Wooden rotor blades of a helicopter drone need a facing at the root, on top and underneath, to take the blade's pull to its bolt.

Requirements, in mm outward from the rotor's centre:
1. The wood starts at 113 and is 20 thick. Its top is flat out to 190; underneath, the leading edge begins to round off at about 150. The fork that holds the blade is 29 wide inside, with a 0.5 washer on each side.
2. A 12 mm bush for the bolt passes through at 135, and a 10 mm pin at 168.
3. The blade swings about the bolt. The plate must end that swing at 4° each way against the fork's floor, which is a flat face at 108.
4. The blade pulls with 5.6 kN, shared by two plates.
5. It is outdoors in salt spray.
6. Eight go on a craft, so 200 a year.

The gap fixes the thickness: (29 − 1 − 20) / 2 = 4 mm. Adhesive spreads the pull over the wood, so area matters. A plate 30 mm wide from 108.9 to 183 covers at most 1,900 mm² of wood after its holes, and 2,800 N on that is 1.5 MPa in the glue, before bush and pin take a share.

The inner edge follows from the stop. With 2 mm corners, an edge at 108.9 lets the blade turn 4° before a corner meets the floor at 108. Because the corner takes the knocks, I want a hard alloy, and 7075-T6 also carries the load easily: beside the bush hole, 2,800 / (17.8 × 4) = 39 MPa. It is a flat piece, so it is laser-cut, with both holes drilled 0.2 mm over size for the bush and pin. Tumbling takes the edges off, and paint keeps the salt out.

The model, in build123d:

```python
"""Root plate."""

import math
from collections import namedtuple
from build123d import *

Z = Vector(0, 0, 1)
PITCHES = {3: 0.5, 4: 0.7, 5: 0.8, 6: 1, 8: 1.25, 10: 1.5, 12: 1.75, 14: 1.5}  # ISO coarse threads, and the fine one of a screw plug
Bore = namedtuple("Bore", "at along d depth kind", defaults=("",))


def sin(degrees):
    return math.sin(math.radians(degrees))


def facing(at, z, x=None):
    return Plane(origin=at, x_dir=x, z_dir=z).location


def drilled(holes):
    tools = []
    for h in holes:
        r, core = h.d / 2, (h.d - PITCHES.get(h.d, 0)) / 2
        mouth = [(r + 0.5, -0.2), (r + 0.5, 0), (r, 0.5)] if h.kind == "seat" else [(r, -0.2)]
        foot = {"tap": [(core, h.depth), (core, h.depth + 3 * PITCHES.get(h.d, 0))], "ream blind": [(r - 0.1, h.depth), (r - 0.1, h.depth + 1.5)],
                "ream to floor": [(0.2, h.depth + 0.2 * h.d)]}.get(h.kind, [])
        line = [(0, -0.2), *mouth, (r, h.depth), *foot]
        half = Face(Wire.make_polygon([(a, 0, b) for a, b in [*line, (0, line[-1][1])]]))
        tools.append(facing(h.at, h.along) * Solid.revolve(half, 360, Axis.Z))
    add(tools, mode=Mode.SUBTRACT)


def rounded(points, radius):
    with BuildSketch() as shape:
        Polygon(*points, align=None)
        fillet(shape.vertices(), radius)
    face = shape.sketch.face()
    return face if face.normal_at().Z > 0 else -face


LAG = 4
BLADE_BOLT = 135
FORK_START = 108
ROOT_PLATE_T = 4
ROOT_HALF, ROOT_CORNER, ROOT_END = 15, 2, 183
ROOT_HEEL = round(FORK_START + (ROOT_HALF - ROOT_CORNER) * sin(LAG), 1)  # its corners meet the fork's floor and end the lag
ROOT_PINS = ((BLADE_BOLT, 12), (168, 10))  # radius and diameter of bush and pin
ROOT_PLATE_HOLES = [Bore((x, 0, ROOT_PLATE_T), -Z, d + 0.2, ROOT_PLATE_T) for x, d in ROOT_PINS]


def root_plate_outline():
    return window(ROOT_HEEL, ROOT_END, -ROOT_HALF, ROOT_HALF, ROOT_CORNER)


def window(x0, x1, y0, y1, radius=10):
    return rounded([(x0, y0), (x1, y0), (x1, y1), (x0, y1)], radius)


outline = root_plate_outline()
thickness = ROOT_PLATE_T
holes = ROOT_PLATE_HOLES

with BuildPart() as piece:
    extrude(outline, thickness, dir=Z)
    if holes:
        drilled(holes)

result = piece.part
```
